Needed: the lower front panel of a model excavator's cab, 10,000 a year, for a bolted kit with 4.2 mm square holes on a 10 mm grid. The cab's side walls are 44 mm apart inside. On each wall, over a 0.8 mm washer, sit two angle brackets, 15 and 25 mm above the deck; their front legs slope 20° forward from straight across the cab, and each has a slot for an M4 screw 5 to 7.5 mm from its heel. A pedal on the cab floor, 20 mm wide, reaches 4.9 mm ahead of the line through the bracket heels, and the panel must pass in front of it. It carries no load beyond handling.

The brackets set two wings at 20°, and the pedal needs room in the middle, so the panel bows forward. I blank it flat from 0.8 mm DC01 with its holes, then roll two bends of 20 mm inside radius. After that it is tumbled and painted.

The blank is 39.8 by 29.8 mm with four by three holes. Between the bends is a 4 mm flat. The outer holes lie 15 mm from the middle along the sheet, on the straight wings, and land about 7.3 mm from the bracket heels, inside the slots. The inner holes fall on the bends and take no screws.

The middle of the inside face stands 5.7 mm ahead of the heel line. That clears the pedal's rounded ends by about 0.5 mm. Nearly 3 mm stays open at each side wall, so the panel never has to be forced in.

The part in CadQuery (millimetres):

```python
"""Cab front. The origin is on the outside face at the end of one wing, halfway up; x runs up the cab, y along that wing, z to the inside."""

import math
import cadquery as cq

PITCH = 10
T = 0.8  # every steel piece
GAP = 0.2  # between neighbours on the grid
HOLE, HOLE_R = 4.2, 0.5  # square hole for M4
CORNER_R = 2.5
SPLAY, BOW_R = 20, 20  # degrees that each wing turns back, and the inside radius of its bend
CAB_FRONT_FLAT = 4


def grid(count, middle=0):
    return [middle + (k - (count - 1) / 2) * PITCH for k in range(count)]


def arc(radius, turn):
    return radius * math.radians(abs(turn)), turn


def winged(holes, middle):
    bow = arc(BOW_R + T / 2, SPLAY)
    wing = (holes * PITCH - GAP - middle) / 2 - bow[0]
    return [(wing, 0), bow, (middle, 0), bow, (wing, 0)]


def run_length(runs):
    return sum(length for length, _ in runs)


def station(runs, s, thickness=T):
    """The frame at s along a middle line: y runs on, z points to the hollow side."""
    frame = cq.Location((0, 0, thickness / 2))
    for length, turn in runs:
        done = min(s, length)
        if turn:
            radius = length / math.radians(turn)
            bend = cq.Location((0, 0, 0), (1, 0, 0), turn * done / length)
            frame = frame * cq.Location((0, 0, radius)) * bend * cq.Location((0, 0, -radius))
        else:
            frame = frame * cq.Location((0, done, 0))
        s -= done
    return frame


CAB_FRONT_LINE = winged(4, CAB_FRONT_FLAT)


def square_hole():
    return cq.Sketch().rect(HOLE, HOLE).vertices().fillet(HOLE_R)


def band(runs, thickness, width):
    """A sheet along a middle line, its section in the YZ plane."""
    def spot(s, side):
        point = (station(runs, s, thickness) * cq.Location((0, 0, side * thickness / 2))).toTuple()[0]
        return point[1], point[2]

    section = cq.Workplane("YZ").workplane(offset=-width / 2).moveTo(*spot(0, -1))
    s = 0
    for length, turn in runs:
        if turn:
            section = section.threePointArc(spot(s + length / 2, -1), spot(s + length, -1))
        else:
            section = section.lineTo(*spot(s + length, -1))
        s += length
    section = section.lineTo(*spot(s, 1))
    for length, turn in reversed(runs):
        s -= length
        if turn:
            section = section.threePointArc(spot(s + length / 2, 1), spot(s, 1))
        else:
            section = section.lineTo(*spot(s, 1))
    return section.close().extrude(width)


def formed(runs, columns, holes, corner):
    """A plate or strip formed along a middle line."""
    length, width = run_length(runs), columns * PITCH - GAP
    corners = [
        cq.Vector(*(station(runs, s) * cq.Location((x * width / 2, 0, 0))).toTuple()[0])
        for s in (0, length)
        for x in (-1, 1)
    ]
    piece = (
        band(runs, T, width)
        .edges()
        .filter(lambda e: any((e.Center() - c).Length < 0.01 for c in corners))
        .fillet(corner)
    )
    for s in grid(holes, length / 2):
        piece = piece.cut(
            cq.Workplane(cq.Plane(station(runs, s)))
            .workplane(offset=-T)
            .rarray(PITCH, PITCH, columns, 1)
            .placeSketch(square_hole())
            .extrude(2 * T)
        )
    return piece


CAB_FRONT = (CAB_FRONT_LINE, 3, 4, CORNER_R)

result = formed(*CAB_FRONT)
```
